- Inside a robot's pedestal, eight hose leads must unplug by hand. This piece holds their M12 panel sockets, upright.
- Datum: shoulder axis at the floor, x backwards.
- Hangs on a vertical face at x 149, which ends below at z 316, two M4 threads at y ±18, z 328.
- Motor leads at x 174, y −33, 0 and 33, seats at z 205; plugs 18 across, 58 long.
- Signal leads at x 106, y −38, 0 and 38, and x 134, y ±19, seats at z 120; plugs 15 across, 45 long. Their leads rise to a clamp behind the face, at x 170, z 350.
- Room: 122 wide, from the motor at x 65 to cells at x 195.
- A hand reaches in from behind, pushing with up to 50 N.
- 300 a year, indoors.

Two levels of sockets lie on opposite sides of the mounting face, so the shelf is one 3 mm steel sheet with two treads. The lower tread folds forward from the bottom edge. The upper one folds back out of the web itself, and the window it leaves, 90 wide, is where the hand reaches the signal plugs. Their leads rise through a second window above.

The windows leave 13 mm strips at the sides, so both edges are turned back by 12 mm to stiffen them. At 116 overall the shelf clears the walls by 3 mm a side.

A 50 N push at x 106 bends the lower tread over 43 mm: 2150 N mm on 104 × 3² / 6 gives 14 MPa, well within mild steel. A forward push sets the thickness: from the lower seats to the face's lower edge it has a lever of 196 mm, and 9800 N mm on the tab's 56 × 3² / 6 gives 117 MPa, where mild steel yields at 200 to 240. A 2 mm sheet would take 263 MPa there and stay bent. The bar over the upper window is twisted by half the push. It is 22 high and bears about 70 MPa of shear; in 2 mm sheet and 14 high, like the other bars, it would take about 230 MPa and yield too. For this height the shoulders beside the tab rise to z 308, 8 mm below the face's lower edge. Laser cutting and press-brake bends suit 300 a year; the side flanges are bent first, then the treads. Zinc protects it.

The model, in CadQuery:

```python
"""Plug shelf. It hangs on the vertical face: origin on the shoulder axis at the floor, x backwards, z up."""

import cadquery as cq

SHEET_HOLE = {3: 4, 4: 5}  # in covers, for the scatter of bending and rolling
CLAMP = (59, 30, 21)
SHELF_W, SHELF_FLANGE, SHELF_TOP, SHELF_TAB_W, SHELF_SCREWS = 116, 12, 308, 56, (36, 328)
SHELF_BAR, SHELF_TOP_BAR, SHELF_WINDOW_W, SHELF_R = 14, 22, 90, 5  # the bars under its two windows, and the one over the upper window, which a forward push twists
UPPER_TREAD, LOWER_TREAD = (188, 86, 205), (94, 104, 120)  # x of the free edge, width and height: one points back, one forward
MOTOR_LEADS = {"elbow power": (174, -33), "lift power": (174, 0), "roll power": (174, 33)}  # on the upper tread
SIGNAL_LEADS = {"elbow encoder": (106, 0), "roll encoder": (106, -38), "lift encoder": (134, 19), "brake": (134, -19), "user": (106, 38)}  # on the lower one
PANEL_T = 3  # a forward push of 50 N at the lower seats would bend 2 mm for good
HOSE_X = 170
UNION_THREAD = 12

CLAMP_X = HOSE_X - CLAMP[2]


def shelf_top():
    return SHELF_SCREWS[1] + 6


def shelf_web():
    """Between its bends. The upper tread is folded out of the lower window, through which a hand reaches the signal plugs; their leads rise through the upper one."""
    half, tab, bottom, root = SHELF_W / 2 - 2 * PANEL_T, SHELF_TAB_W / 2, LOWER_TREAD[2] + PANEL_T, UPPER_TREAD[2] + PANEL_T
    flank = [(half, bottom), (half, SHELF_TOP), (tab, SHELF_TOP), (tab, shelf_top())]
    plane = cq.Workplane("YZ", origin=(CLAMP_X, 0, 0))
    web = plane.polyline(flank + [(-y, z) for y, z in flank[::-1]]).close().extrude(PANEL_T)

    z0, z1 = bottom + SHELF_BAR, root
    lower_window = plane.center(0, (z0 + z1) / 2).rect(SHELF_WINDOW_W, z1 - z0).extrude(PANEL_T)
    z0, z1 = root + SHELF_BAR, SHELF_TOP - SHELF_TOP_BAR
    upper_window = (
        plane.center(0, (z0 + z1) / 2)
        .rect(SHELF_WINDOW_W, z1 - z0)
        .extrude(PANEL_T)
        .edges("|X")
        .fillet(SHELF_R)
    )
    y, z = SHELF_SCREWS[0] / 2, SHELF_SCREWS[1]
    screws = plane.pushPoints([(-y, z), (y, z)]).circle(SHEET_HOLE[4] / 2).extrude(PANEL_T)
    return web.cut(lower_window).cut(upper_window).cut(screws)


(x0, upper_w, z0), (x1, lower_w, z1), t, half = UPPER_TREAD, LOWER_TREAD, PANEL_T, SHELF_W / 2

# The inner radius of every bend is t
upper_tread = (
    cq.Workplane("XZ")
    .moveTo(x0, z0 - t)
    .lineTo(CLAMP_X + 2 * t, z0 - t)
    .tangentArcPoint((CLAMP_X, z0 + t), relative=False)
    .lineTo(CLAMP_X, z0 + 2 * t)
    .lineTo(CLAMP_X + t, z0 + 2 * t)
    .lineTo(CLAMP_X + t, z0 + t)
    .tangentArcPoint((CLAMP_X + 2 * t, z0), relative=False)
    .lineTo(x0, z0)
    .close()
    .extrude(upper_w / 2, both=True)
)
lower_tread = (
    cq.Workplane("XZ")
    .moveTo(x1, z1 - t)
    .lineTo(CLAMP_X - t, z1 - t)
    .tangentArcPoint((CLAMP_X + t, z1 + t), relative=False)
    .lineTo(CLAMP_X + t, z1 + 2 * t)
    .lineTo(CLAMP_X, z1 + 2 * t)
    .lineTo(CLAMP_X, z1 + t)
    .tangentArcPoint((CLAMP_X - t, z1), relative=False)
    .lineTo(x1, z1)
    .close()
    .extrude(lower_w / 2, both=True)
)
flange_bottom = z1 + t + SHELF_BAR
flange = (
    cq.Workplane("XY", origin=(0, 0, flange_bottom))
    .moveTo(CLAMP_X + SHELF_FLANGE, half)
    .lineTo(CLAMP_X + 2 * t, half)
    .tangentArcPoint((CLAMP_X, half - 2 * t), relative=False)
    .lineTo(CLAMP_X, half - 3 * t)
    .lineTo(CLAMP_X + t, half - 3 * t)
    .lineTo(CLAMP_X + t, half - 2 * t)
    .tangentArcPoint((CLAMP_X + 2 * t, half - t), relative=False)
    .lineTo(CLAMP_X + SHELF_FLANGE, half - t)
    .close()
    .extrude(SHELF_TOP - flange_bottom)
)

part = shelf_web().union(upper_tread).union(lower_tread).union(flange).union(flange.mirror("XZ"))
for leads, z in ((MOTOR_LEADS, z0), (SIGNAL_LEADS, z1)):
    part = part.cut(
        cq.Workplane("XY", origin=(0, 0, z - t))
        .pushPoints(list(leads.values()))
        .circle((UNION_THREAD + 0.4) / 2)
        .extrude(t)
    )

result = part
```
